We need the rounded lower corners of an underwater robot's three-sided shell, 40 a year. Each covers a thruster tunnel that is open at bow and stern.

Take the hull axis as datum, with the corner pointing straight up. A thruster duct of 138 mm diameter lies inside, its centre 160 mm above the axis. The two adjoining sides of the shell face 60 degrees left and right of the corner.

On each side, the frame offers a flat lip 150.5 mm from the axis. It has M4 threads 100 mm from the side's middle, toward the corner, at 19, 133, 247 and 361 mm from the front edge. A flat side panel ends 108 mm from the middle; it laps over this part and is clamped by the same screws. The shell is 380 mm long.

Expect scrapes on concrete and handling by the edges. Salt water.

The shape is a single curve with a flat wing on each side, so it can be laser-cut flat and formed by bending or rolling, without a die. I take 5052-H32 sheet, 1.52 mm thick: it forms easily, and the curve itself makes a thin sheet stiff.

The outer radius is 72 mm about the duct's centre. Inside, that leaves 70.5 mm against the duct's 69, so a small dent doesn't reach the duct.

The wings run tangent from the curve onto the frame's lips and stop 90 mm from each side's middle. That gives 10 mm of sheet beyond the screws, and an overlap of 18 mm under the panel, which hides the cut edge.

A large bend never comes out exactly to drawing. The eight holes are therefore 5.5 mm for M4 screws; the panel on top clamps the sheet wherever it settles. The part is the full 380 mm long and powder coated.

The panels don't cover the curved edges at bow and stern, where hands take hold. Left square, they could cut a hand, and powder coats a sharp edge thinly. Both corners of each edge are therefore rounded to 0.5 mm before coating, which leaves about 0.5 mm of the sheet's thickness flat between them.

The model, in CadQuery:

```python
"""Cowl. A corner of the shell, about the hull's centre line with its crest toward +Y."""

import math

import cadquery as cq

SKIN = 1.52
SHELL_LENGTH, TUNNEL_OFFSET, COWL_R = 380, 160, 72
SIDE = TUNNEL_OFFSET / 2 + COWL_R  # centre line to the cowls' flats
COWL_EDGE = 90
EDGE_R = 0.5  # for hands and powder, on both corners of the edges at bow and stern
SEAM_SCREW = 100
SEAM_INSET, SEAM_COUNT = 19, 4  # seam screws
SEAM_Z = [-SEAM_INSET - k * (SHELL_LENGTH - 2 * SEAM_INSET) / (SEAM_COUNT - 1) for k in range(SEAM_COUNT)]
CLEAR = {2: 2.4, 2.5: 2.9, 3: 3.4, 4: 4.5, 5: 5.5, 6: 6.6, 10: 10.2}  # clearance holes by screw size


def on_side(way, along, out):
    """A point of the section, along a flat and out from the centre line."""
    c, s = math.cos(math.radians(60)), math.sin(math.radians(60))
    return way * (along * c - out * s), along * s + out * c


bend = TUNNEL_OFFSET * math.sin(math.radians(60))  # where the flats meet the bend
inside = SIDE - SKIN

piece = (
    cq.Workplane("XY")
    .moveTo(*on_side(1, COWL_EDGE, SIDE))
    .lineTo(*on_side(1, bend, SIDE))
    .threePointArc((0, TUNNEL_OFFSET + COWL_R), on_side(-1, bend, SIDE))
    .lineTo(*on_side(-1, COWL_EDGE, SIDE))
    .lineTo(*on_side(-1, COWL_EDGE, inside))
    .lineTo(*on_side(-1, bend, inside))
    .threePointArc((0, TUNNEL_OFFSET + COWL_R - SKIN), on_side(1, bend, inside))
    .lineTo(*on_side(1, COWL_EDGE, inside))
    .close()
    .extrude(-SHELL_LENGTH)
)
piece = (
    piece.faces("<Z or >Z")
    .edges()
    .filter(lambda edge: edge.Length() > 2 * SKIN)  # all but the short edges across the sheet
    .fillet(EDGE_R)
)

screws = (
    cq.Workplane("XZ", origin=(0, SIDE - SKIN / 2, 0))
    .pushPoints([(SEAM_SCREW, z) for z in SEAM_Z])
    .circle(CLEAR[5] / 2)
    .extrude(SKIN, both=True)
    .rotate((0, 0, 0), (0, 0, 1), 60)
)

result = piece.cut(screws).cut(screws.mirror("YZ"))
```
